A robot cart needs a side member on its right side to join deck, axle carrier and castor. Datum: floor under the cart's middle; x forward, y left, z up.

- Deck underside at z 188, x −382 to 190, edge at y −206. M6 leg bolts at (±155, −186) press down with up to 225 N each.
- Deck blocks present faces at y −156.96; 4.2 mm screws at x −300, −110, 80, z 171.
- Supports at z 130: axle carrier, M5 at x 40, 100, 160, y −138; castor block, M5 at x −322, −286, y −130, −144.
- A tray hangs from M5 threads at x −250, −140, −30, y −138.
- Lead clip: M4 thread at x −205, z 153.5.
- Keep clear of the tyre (radius 85 about x 92, z 85; inner side y −168), the castor block outside y −160.3 below z 150, and a cross batten behind x −342, above z 146.

The supports lie inboard of the tyre and the legs stand above it, so a Z section fits: lower flange inward, web at y −160, upper flange outward to −200. The web clears the tyre's side by 8 mm and the flange clears its top by 15.

Laser-cut and folded 5052 sheet needs no tooling. The leg load sets its thickness. 225 N acts 26 mm outside the web, or 5.9 N m; spread over 50 mm of flange 3.04 thick, that is about 76 MPa against a yield near 195. Sheet of half the thickness would see four times as much and bend.

Threads come from clinch nuts, so their holes are 6.4 and 5.4; the other holes are plain clearance. The rear end is cut down to z 145.6 to let the batten cross. Free corners are rounded to 3 mm and cut edges broken by 0.25.

The model, in build123d:

```python
"""Near deck rail."""

from build123d import *

SIDES = (-1, 1)
CLEAR = {3: 3.4, 4: 4.5, 5: 5.5, 6: 6.6}  # ISO 273 clearance holes
CLINCH = {4: (5.4, 7.9, 2), 5: (6.4, 8.7, 2)}  # self-clinching nuts: hole, body, height
CORNER_R = 3  # free corners of sheet pieces
EDGE_BREAK = 0.25
DECK_TOP = 197
DECK_T = 9
DECK_W = 412
DECK_UNDER = DECK_TOP - DECK_T
CLEAT_Z = 171
HOUSING_DEPTH = 2
BATTEN, BATTEN_X = (16, 346, 44), -350  # it stiffens the rear end; its ends stand out of the deck rails
BATTEN_PLAY = 0.4
LEG_X, LEG_Y = 155, 186
THICK, THICK_R = 3.04, 4  # 5052 sheet and its bend radius
FRAME_Y, FRAME_Z = 160, 130  # outer face and underside of the deck rails
FRAME_REAR, FRAME_FRONT = -374, 185
FRAME_OUT, FRAME_IN, FRAME_BOLT_Y = 200, 116, 138  # flange edges and the row of screws
CLEAT_X = (-300, -110, 80)
RAIL_CLIP_X, RAIL_CLIP_Z = -205, 142  # a clip in each deck rail for the drop sensors' leads
CHASSIS_X = 100
BOSS_PITCH = 60
CLIP_REACH = 11.5  # from the cable to the clip's screw
CASTOR_X = -304
BLOCK_SCREWS, BLOCK_SCREW_Y = (36, 14), 137
TRAY_REAR = BATTEN_X + BATTEN[0] / 2
TRAY_SCREW_X = (-250, -140, -30)


def folded(points, t, r):
    """The section of a bent sheet, about its middle line."""
    with BuildSketch() as section:
        with BuildLine():
            FilletPolyline(*points, radius=r + t / 2)
        trace(line_width=t)
    return section.sketch


def free_corners(part, t):
    """The short edges through a sheet of thickness t at its free outside corners."""
    def outside(edge):
        sides = [face for face in part.faces() if any(edge.is_same(e) for e in face.edges())]
        out = sides[0].normal_at(edge.center()) - sides[1].normal_at(edge.center())
        return out.length > 1 and not any(part.is_inside(edge.center() + out * 0.2 * s) for s in SIDES)
    return [edge for edge in part.edges().filter_by(GeomType.LINE) if abs(edge.length - t) < 1e-3 and outside(edge)]


def cut_edges(part, t):
    """The square edges round both sides of a sheet of thickness t; round holes stay sharp, for what is pressed into them."""
    sides = {}
    for face in part.faces():
        for edge in face.edges():
            sides.setdefault(edge, []).append(face.normal_at(edge @ 0.5))
    return [edge for edge, normals in sides.items() if not edge.is_closed and abs(edge.length - t) > 1e-3 and abs(normals[0].dot(normals[-1])) < 0.1]


def grid(x_pitch, y_pitch, x_count, y_count, at=(0, 0)):
    return [(at[0] + (i - (x_count - 1) / 2) * x_pitch, at[1] + (j - (y_count - 1) / 2) * y_pitch) for i in range(x_count) for j in range(y_count)]


CLEAT_TOP = DECK_UNDER + HOUSING_DEPTH
FRAME_LINE = [(FRAME_IN, FRAME_Z + THICK / 2), (FRAME_Y - THICK / 2, FRAME_Z + THICK / 2), (FRAME_Y - THICK / 2, DECK_UNDER - THICK / 2), (FRAME_OUT, DECK_UNDER - THICK / 2)]
BLOCK_SCREW_AT = grid(*BLOCK_SCREWS, 2, 2, (CASTOR_X, BLOCK_SCREW_Y))
CHASSIS_SCREW_X = [CHASSIS_X + k * BOSS_PITCH for k in (-1, 0, 1)]
FRAME_LOW_HOLES = [*[(x, FRAME_BOLT_Y, CLEAR[5]) for x in CHASSIS_SCREW_X], *[(x, FRAME_BOLT_Y, CLINCH[5][0]) for x in TRAY_SCREW_X], *[(x, y, CLEAR[5]) for x, y in BLOCK_SCREW_AT]]
FRAME_TOP_HOLES = [(s * LEG_X, LEG_Y, CLEAR[6]) for s in SIDES]
FRAME_WEB_HOLES = [*[(x, CLEAT_Z, CLEAR[5]) for x in CLEAT_X], (RAIL_CLIP_X, RAIL_CLIP_Z + CLIP_REACH, CLINCH[4][0])]
FRAME_STEP = (TRAY_REAR + BATTEN_PLAY, CLEAT_TOP - BATTEN[2] - BATTEN_PLAY)  # the rear end is cut down for the batten


def holes(spots):
    """A sketch of round holes, each (x, y, diameter)."""
    with BuildSketch() as sketch:
        for x, y, d in spots:
            with Locations((x, y)):
                Circle(d / 2)
    return sketch.sketch


def deck_rail():
    """A Z section: the upper flange lies outward under the deck, the lower one inward on chassis and castor block."""
    with BuildPart() as rail:
        extrude(Plane.YZ.offset(FRAME_REAR) * folded(FRAME_LINE, THICK, THICK_R), amount=FRAME_FRONT - FRAME_REAR, dir=(1, 0, 0))
        with Locations((FRAME_STEP[0], 0, FRAME_STEP[1])):
            Box(DECK_W, DECK_W, DECK_TOP, align=(Align.MAX, Align.MIN, Align.MIN), mode=Mode.SUBTRACT)
        fillet(free_corners(rail.part, THICK), CORNER_R)
        chamfer(cut_edges(rail.part, THICK), EDGE_BREAK)
        extrude(Plane.XY.offset(FRAME_Z) * holes(FRAME_LOW_HOLES), amount=THICK, mode=Mode.SUBTRACT)
        extrude(Plane.XY.offset(DECK_UNDER) * holes(FRAME_TOP_HOLES), amount=-THICK, mode=Mode.SUBTRACT)
        extrude(Plane.XZ.offset(-FRAME_Y) * holes(FRAME_WEB_HOLES), amount=THICK, mode=Mode.SUBTRACT)
    return rail.part


with BuildPart() as rail:
    add(mirror(deck_rail(), about=Plane.XZ, mode=Mode.PRIVATE))

result = rail.part
```
